When a sewer crawler jams, it is hauled out by a rope with 2.5 kN, straight back or to the side. This bracket joins the rope's link to the crawler's aluminium rear wall and protects the tether's plug when the crawler is set down on its tail. From the plug's axis at the wall: the plug is 22 mm across and reaches 50.5 mm back, starting from a hexagon 24 across flats, and fingers need 25 mm at each side of it. The tether, 8 mm thick, leaves the plug's end straight back and bends to a radius of 25 mm. The link is 17.6 mm high and 18 wide. It swings 90 degrees each way on an upright 10 x 30 shoulder screw with an M8 end, 22 mm behind the wall, its middle 43 mm above the axis. The rope pulls 19.5 mm above the axis. The wall is 76 mm wide from 18 mm below the axis to 52 above, and 62 mm wide from there to 63 above. Sewage all round; 150 a year.

One block of 6061, milled and anodised, gives lugs, plate and skids without a joint in the rope's path.

The rope pulls below the link, so the lower lug carries 2.5 x 35.5/24 = 3.7 kN and the upper one 1.2 kN the other way. The lower lug is therefore 19 mm high and also takes the M8 thread, while the upper is 6 mm. In a sideways pull the lower lug bends with 3700 x 14/(19 x 20^2/6) = 41 MPa at the plate.

The 8 mm plate has six countersunk M6 screws. In a straight pull they take about 420 N each on average. The 6.5 mm fillets at the lugs end just short of the screw heads.

A 29 mm slot clears the socket's hexagon, which is 27.7 mm over its corners. The skids stand 36 mm out, which leaves 25 mm beside the plug. They reach 80 mm behind the wall, 29.5 mm past the plug, because the tether's bend, down between them, takes 25 + 4 = 29 mm there. Skids that only just cleared the plug, at 53 mm, would be 26.5 mm too short: stood on its tail, the crawler would land on the 8 mm tether and press it against the plug.

The model, in CadQuery:

```python
"""Tow bracket, drawn where it sits on the crawler: x points to the crawler's left, y to its rear, z up.

The plug's axis meets the wall at (0, 256, 35).
"""

import cadquery as cq

CLEAR = {2: 2.4, 2.5: 2.9, 3: 3.4, 4: 4.5, 5: 5.5, 6: 6.6, 8: 9}
SINK = 2.24  # ISO 10642 head over thread diameter
BODY_REAR = 256
TOW_Y = 278
TOW_PLATE_X, TOW_PLATE_T, TOW_BOTTOM, TOW_TOP, TOW_LUG_R, TOW_JAW = 32, 8, 50, 93, 10, (69, 87)
TOW_SCREWS = [(x, z) for x in (-24, 24) for z in (30, 62, 82)]
SKID_X, SKID_T, SKID_Z, SKID_REAR, SKID_BEVEL, SOCKET_GAP = 36, 6, (21, 41), 336, 3, 29  # the skids end 29.5 past the plug, beyond the tether's bend, and leave 25 at each side of the plug for fingers
TOW_FILLET = 6.5
TOW_PIN_D = 10
TOW_PIN_L = 30
TOW_PIN_M = 8
TOW_PIN_LIFT = 0.2


def block(x, y, z):
    """A box between the given limits."""
    return cq.Workplane("XY").box(x[1] - x[0], y[1] - y[0], z[1] - z[0], centered=False).translate((x[0], y[0], z[0]))


def tow_lug():
    return (
        block((-TOW_PLATE_X, TOW_PLATE_X), (BODY_REAR, plate), (TOW_BOTTOM, TOW_TOP))
        .union(
            cq.Workplane("XY", origin=(0, 0, TOW_BOTTOM))
            .moveTo(-TOW_LUG_R, BODY_REAR)
            .lineTo(TOW_LUG_R, BODY_REAR)
            .lineTo(TOW_LUG_R, TOW_Y)
            .threePointArc((0, TOW_Y + TOW_LUG_R), (-TOW_LUG_R, TOW_Y))
            .close()
            .extrude(TOW_TOP - TOW_BOTTOM)
        )
        .edges("|Z")
        .edges(cq.selectors.BoxSelector((-TOW_LUG_R - 1, plate - 1, TOW_BOTTOM), (TOW_LUG_R + 1, plate + 1, TOW_TOP)))
        .fillet(TOW_FILLET)
    )


def tow_plate():
    """It reaches down on each side of the tether's socket, and out to the skids."""
    y = (BODY_REAR, plate)
    socket = block((-SOCKET_GAP / 2, SOCKET_GAP / 2), y, (0, TOW_BOTTOM)).edges("|Y").fillet(TOW_FILLET)
    return (
        block((-TOW_PLATE_X, TOW_PLATE_X), y, (SKID_Z[0], TOW_TOP))
        .union(block((-SKID_X - SKID_T, SKID_X + SKID_T), y, SKID_Z))
        .edges("|Y")
        .edges(cq.selectors.BoxSelector((-TOW_PLATE_X - 1, BODY_REAR, SKID_Z[1] - 1), (TOW_PLATE_X + 1, plate, SKID_Z[1] + 1)))
        .fillet(TOW_FILLET)
        .cut(socket)
    )


plate = BODY_REAR + TOW_PLATE_T
skid = (
    block((SKID_X, SKID_X + SKID_T), (BODY_REAR, SKID_REAR), SKID_Z)
    .faces(">Y")
    .edges("<Z")
    .chamfer(SKID_BEVEL)
)
bracket = (
    tow_lug()
    .union(tow_plate())
    .union(skid)
    .union(skid.mirror("YZ"))
    .cut(block((-TOW_PLATE_X, TOW_PLATE_X), (plate, plate + 4 * TOW_LUG_R), TOW_JAW))
)
bracket = (
    bracket.copyWorkplane(cq.Workplane("XY", origin=(0, TOW_Y, TOW_TOP)))
    .cboreHole(TOW_PIN_M, TOW_PIN_D, TOW_PIN_L - TOW_PIN_LIFT)
)
bracket = (
    bracket.copyWorkplane(cq.Workplane("ZX", origin=(0, plate, 0)))
    .pushPoints([(z, x) for x, z in TOW_SCREWS])
    .cskHole(CLEAR[6], SINK * 6, 90)
)

result = bracket
```
